We need the tie that holds a lamp's turning column together and carries its wires. Heights are from the underside of the base's hub.

- Hubs with 12.2 mm hexagon holes sit at 0–15 (base), 15.5–30.5 and 64–79, with crush ribs on every second flat that reach in to a 12 mm key; a keyed washer sits at 98.7–100.7. None may turn on the tie.
- Washers with 10.5 mm holes, 2 thick, must seat at exactly 0 (from below) and 105.1 (from above), each under an M10 × 1 nut 5 high. That distance sets a 90 N spring.
- Four leads, 1.7 mm across, leave at the bottom. Two enter at the top. Two come from a collar at 35–64 whose arm is at 49.5, and are fed in from above that collar before the next ring goes on. A silicone sleeve, 4.2 mm across, guards these two from the arm until they are inside the tie.
- There is 12 mm of room beyond each washer seat.

A hand on a lamp head puts 7.6 N·m on it, in bending or twist. Damp air; 100,000 a year.

The hexagon holes suggest stock 12 mm hexagon bar: the keys come free, with 0.1 mm of play a side. Alone, that would let a hub rock by 1.7° either way; the hubs' crush ribs take it up. The keyed washer has no ribs and still rocks that far, but no farther, so it can't carry the collar's turning on to the nut. I use free-cutting steel 11SMnPb30, sawn, turned, drilled from both ends and zinc plated against damp.

Each end is turned to 10 mm over 9 mm and threaded M10 × 1. Washer and nut take 7 mm of that. The hexagon's ends form the shoulders, 105.1 mm apart, so both nuts can be run tight without changing the spring's load. Overall length is 123.1 mm.

The bore is 7 mm; four leads bundle to about 4.1 mm. A milled window, 5 × 28 mm, runs from 42.5 to 70.5, so it opens 6.5 mm above the collar for feeding the leads. Its edges are deburred but not chamfered; the 4.2 mm sleeve passes between them and keeps the leads off the steel. The bore's mouths are chamfered to spare the insulation.

The threaded ends are weakest in bending. If one took the whole moment, 7.6 N·m / 39 mm³ gives about 190 MPa, half the steel's yield.

The model, in CadQuery:

```python
"""Tie tube. The hexagon keys base, spacers and washer; the bore's mouths are chamfered for the leads.

The model's z = 0 is the tube's lower end, 9 mm below the underside of the base's hub.
NECK_TOP, NUT_SEAT and the heights built on them count from the lamp's own zero, 69.5 mm below that underside,
except WINDOW_Z, which counts from the model's.
"""

import cadquery as cq
import math

WALL = 2.2
NECK_TOP = 85
SHORT = 19.5
COLLAR = 29
LONG = 32.5
LOWER_Z = NECK_TOP + SHORT
LONG_Z = LOWER_Z + COLLAR
UPPER_Z = LONG_Z + LONG
KEY_WASHER_T = 2
WAVE = 4.4
NUT_SEAT, STACK_TOP = 69.5, UPPER_Z + WALL + KEY_WASHER_T
STOP_Z = STACK_TOP + WAVE
TUBE_AF, TUBE_BORE, TUBE_D, TUBE_END = 12, 7, 10, 9  # hollow hexagon with M10 x 1 ends; each nut clamps its washer on a shoulder
TUBE_Z, TUBE = NUT_SEAT - TUBE_END, STOP_Z - NUT_SEAT + 2 * TUBE_END
WINDOW_W, WINDOW_L = 5, 28  # it reaches above the lower collar, where the leads are fed in
WINDOW_Z = LONG_Z + 6.5 - WINDOW_L / 2 - TUBE_Z


hexagon = (
    cq.Workplane("XY", origin=(0, 0, TUBE_END))
    .polygon(6, TUBE_AF / math.cos(math.pi / 6))
    .extrude(TUBE - 2 * TUBE_END)
)
window = (
    cq.Workplane("XZ", origin=(0, 0, WINDOW_Z))
    .slot2D(WINDOW_L, WINDOW_W, 90)
    .extrude(TUBE_AF)
)

result = (
    cq.Workplane("XY")
    .circle(TUBE_D / 2)
    .extrude(TUBE)
    .faces("<Z or >Z")
    .edges()
    .chamfer(0.6)
    .union(hexagon)
    .faces(">Z")
    .workplane(origin=(0, 0, 0))
    .hole(TUBE_BORE)
    .faces("<Z or >Z")
    .edges(cq.selectors.RadiusNthSelector(0))
    .chamfer(0.3)
    .cut(window)
)
```
